The supply cables and hoses of a welding robot enter through a box on the back of its base, which shields them from spatter and knocks. With the centre of the base's 90 mm cable port as datum, the base offers M8 threads at 105 mm to either side, 45 mm up and down, plus one for earth at 105 mm left on the centre line, and its foot lies 81 mm below. The box also carries a sealed electronics case, 214 × 128 × 66 mm, centred 133 mm above the port with M4 screws at ±114 and ±40 mm from its middle; a separate lid, 320 mm wide inside, starts 80 mm below the port and 210 mm out, leans 15° towards the base, covers the top as well, and takes M5 screws from the sides, 40 and 250 mm up its slope and 20 mm behind it. 400 a year.

The electronics have their own sealed case, so this box only has to shield and carry. It is one piece of 3 mm mild steel, laser-cut and folded: a back wall, two sides and a floor. The top stays open, because the lid covers it and a hand can then reach the leads. At the lower corners floor and sides each run on 6 mm past the ends of their bends. If they ended with the bends, each would stop 7.6 mm short and leave a slot 11 mm wide and nearly 200 mm long on either side, where spatter gets in; this way the slot is just over 2 mm wide. Only at the back wall, just above the foot, do the bends leave a hole some 7 mm across in each corner.

It is 319 mm wide, to fit inside the lid's 320 mm. Powder coating on both takes up 0.3 mm or so, so at 320 mm the lid would bind; at 319 mm about 0.7 mm of play is left. Its floor is 80 mm below the port, just above the foot. The back wall runs up to 202 mm, past the top of the electronics case. The sides' front edges slope at 15° and stop 6 mm short of the lid, so folding errors don't hold it off.

The M4 and M5 threads are self-clinching nuts, since 3 mm sheet is too thin for good threads. The box is too large to tumble, so its edges are brushed. Powder coating protects it, with the earth point masked.

The part in CadQuery (millimetres):

```python
"""Connector box."""

import math
import cadquery as cq


def grid(xs, ys):
    return [(x, y) for x in xs for y in ys]


CLEAR = {3: 3.4, 4: 4.5, 5: 5.5, 6: 6.6, 8: 9, 10: 11, 12: 13.5, 16: 17.5, 24: 26}
CLINCH = {4: (7.9, 5.4, 2), 5: (8.7, 6.4, 2), 6: (11, 8.7, 4)}  # self-clinching nuts: body, shank, height
BEND_R = 1.5  # thicknesses
BRUSHED = 0.3
PORT_D = 90
BOX_T, BOX_W, BOX_Y, BOX_DEEP = 3.04, 320, (-80, 205), (210, 135)
LID_PLAY = 1  # the box is this much narrower than BOX_W, the lid's inside width
CORNER_REACH = 6  # floor and sides run on past the ends of their bends, to close the lower corners
BOX_SCREWS = grid((-105, 105), (-45, 45))
LID_LEAN = 15
LID = cq.Location((0, BOX_Y[0], BOX_DEEP[0] + 0.5), (1, 0, 0), -LID_LEAN)
LID_HOLES = grid((40, 250), (20,))  # up the lid, and behind it
CASE_SCREWS = grid((-114, 114), (133 - 40, 133 + 40))
BOND_SCREW = (-105, 0)  # joins the motor cable's earth core to box and base


def setback(t):
    """From the outside of a square bend to where the sheet is flat."""
    return t * (1 + BEND_R)


def flange(start, end, outline):
    """A wall with its bend; it leaves to the left of start to end."""
    s = setback(BOX_T)
    start, end = cq.Vector(*start), cq.Vector(*end)
    length = (end - start).Length
    along = (end - start).normalized()
    inward = along.cross(cq.Vector(0, 0, 1))

    foot = cq.Plane(start, along, inward)
    wall = cq.Plane(start - inward * s + cq.Vector(0, 0, s), along, inward)
    wall_edge = cq.Plane(wall.origin, along, (0, 0, -1))

    plate = (
        cq.Workplane("XY")
        .polyline(outline).close()
        .extrude(BOX_T)
        .edges("|Z").edges("not <Y").fillet(4)
        .faces("|Z").edges().chamfer(BRUSHED)
    )
    section = (
        cq.Sketch()
        .push([(length / 2, BOX_T / 2)])
        .rect(length, BOX_T)
        .reset()
        .vertices().chamfer(BRUSHED)
        .reset()
    )
    bend = cq.Workplane(foot).placeSketch(section).revolve(90, (0, s, 0), (1, s, 0))
    # the skins run on unbroken into the bend
    foot_skin = cq.Workplane(foot).placeSketch(section).extrude(BRUSHED)
    wall_skin = cq.Workplane(wall_edge).placeSketch(section).extrude(-BRUSHED)
    return (
        cq.Workplane(obj=plate.val().moved(wall.location))
        .union(wall_skin)
        .union(bend)
        .union(foot_skin)
    )


s, lean = setback(BOX_T), math.radians(LID_LEAN)
half, low, high = (BOX_W - LID_PLAY) / 2 - s, BOX_Y[0] + s, BOX_Y[1] - 3
first = low + BOX_T
deep = [BOX_DEEP[0] - s - (y - BOX_Y[0]) * math.tan(lean) - 6 for y in (first - CORNER_REACH, high)]
length = high - first

base = (
    cq.Workplane("XY")
    .box(2 * half, high - low, BOX_T, centered=(True, False, False))
    .translate((0, low, 0))
    .faces("|Z").edges().chamfer(BRUSHED)
)

side = flange(
    (-half, first),
    (-half, high),
    [(-CORNER_REACH, 0), (length, 0), (length, deep[1]), (-CORNER_REACH, deep[0])],
)

floor_length = 2 * (half - BOX_T)
floor_height = BOX_DEEP[0] - s - 2
floor = flange(
    (half - BOX_T, low),
    (BOX_T - half, low),
    [
        (-CORNER_REACH, 0),
        (floor_length + CORNER_REACH, 0),
        (floor_length + CORNER_REACH, floor_height),
        (-CORNER_REACH, floor_height),
    ],
)

port = cq.Workplane("XY").circle(PORT_D / 2).extrude(BOX_T)
screw_holes = cq.Workplane("XY").pushPoints([*BOX_SCREWS, BOND_SCREW]).circle(CLEAR[8] / 2).extrude(BOX_T)
case_holes = cq.Workplane("XY").pushPoints(CASE_SCREWS).circle(CLINCH[4][1] / 2).extrude(BOX_T)

spots = [(LID * cq.Location((0, y, -z))).toTuple()[0][1:] for y, z in LID_HOLES]
lid_holes = cq.Workplane("YZ").pushPoints(spots).circle(CLINCH[5][1] / 2).extrude(BOX_W, both=True)

result = (
    base
    .union(side)
    .union(side.mirror("YZ"))
    .union(floor)
    .cut(port)
    .cut(screw_holes)
    .cut(case_holes)
    .cut(lid_holes)
)
```
